Two bearings in an aluminium boss must have their outer rings held down so firmly that 270 N of side load on the upper one cannot shift them in their close sliding bore. Taking the boss's top face as zero, the boss is 93 mm across, the upper outer ring (67 to 72 mm in diameter) stands 1.1 mm proud, and six M3 threads lie on a circle of 82.5 mm; a shaft flange turns 3.6 mm above, a rotor lip with a 97 mm bore turns round the outside, and the bearing's seal inside 67 mm must stay untouched. We need 300 a year, for dry indoor use.

The part has to press on the bearing before it touches the boss. A recess of 72.1 mm locates it on the outer ring, and its step leaves the underside 0.1 mm above the boss, so the screws press it on the ring first.

Six M3 screws at 0.8 N m give about 1.3 kN each, 8 kN together. They pull nearly 6 mm outside the ring's face, so the plate dishes, and its rim lands on the boss at about 1.4 kN in all. Of the other 6.6 kN the ring gets 45% by the levers (4.75 of 10.5 mm), which makes 4.4 kN on the ring. With friction of 0.1 that holds 440 N, about 1.6 times the side load.

C45 steel 3 mm thick puts the top at 3.1 mm, 0.5 mm under the turning flange. Screw heads would hit that flange, so they are countersunk. The 93 mm outside leaves 2 mm to the rotor lip, and the 67 mm bore covers the ring's face but not the seal.

The ring is turned and parted from hollow bar, drilled and countersunk, ground on its back and blackened.

The part in build123d (millimetres):

```python
"""Bearing retainer; z = 0 is its underside, 0.1 above the boss's top face."""

import math
from build123d import *

LEAD_IN = 0.5  # chamfer on seats, spigots and bores
RING_PLAY = 0.1  # the recess is so much wider than the bearing
CLEARANCE = {2: 2.2, 2.5: 3, 3: 3.4, 4: 4.5}
BOSS_D = 93
SHOULDER_D = 67
BEARING_OD = 72  # seat bored to H6, so that a warm base leaves the preload alone; the retainer clamps the rings
RETAINER_T = 3
RETAINER_STEP = 1  # sits over the outer ring, 0.1 clear of the boss
RETAINER_PCD = 82.5
RETAINER_SCREWS = 6
SUNK_HEAD = {2.5: (5.6, 1.55, 1.5), 3: (6.72, 1.86, 2)}


def polar(radius, angle):
    return radius * math.cos(math.radians(angle)), radius * math.sin(math.radians(angle))


def circle_of(diameter, count, first=0):
    return [polar(diameter / 2, first + k * 360 / count) for k in range(count)]


RETAINER_HOLES = circle_of(RETAINER_PCD, RETAINER_SCREWS, 30)


def half_section(*corners):
    """The face to revolve about z, from corners (diameter, height) or (diameter, height, chamfer)."""
    with BuildSketch() as section:
        Polygon(*[(corner[0] / 2, corner[1]) for corner in corners], align=None)
        for diameter, height, size in (corner for corner in corners if len(corner) == 3):
            chamfer(section.vertices().sort_by_distance((diameter / 2, height, 0))[0], size)
    return Plane.XZ * section.sketch


pilot = BEARING_OD + RING_PLAY
with BuildPart() as retainer:
    revolve(half_section(
        (pilot, 0, LEAD_IN), (BOSS_D, 0), (BOSS_D, RETAINER_T, LEAD_IN), (SHOULDER_D, RETAINER_T, LEAD_IN), (SHOULDER_D, RETAINER_STEP),
        (pilot, RETAINER_STEP)), Axis.Z)
    with Locations(*[(x, y, RETAINER_T) for x, y in RETAINER_HOLES]):
        CounterSinkHole(CLEARANCE[3] / 2, SUNK_HEAD[3][0] / 2, counter_sink_angle=90)

result = retainer.part
```
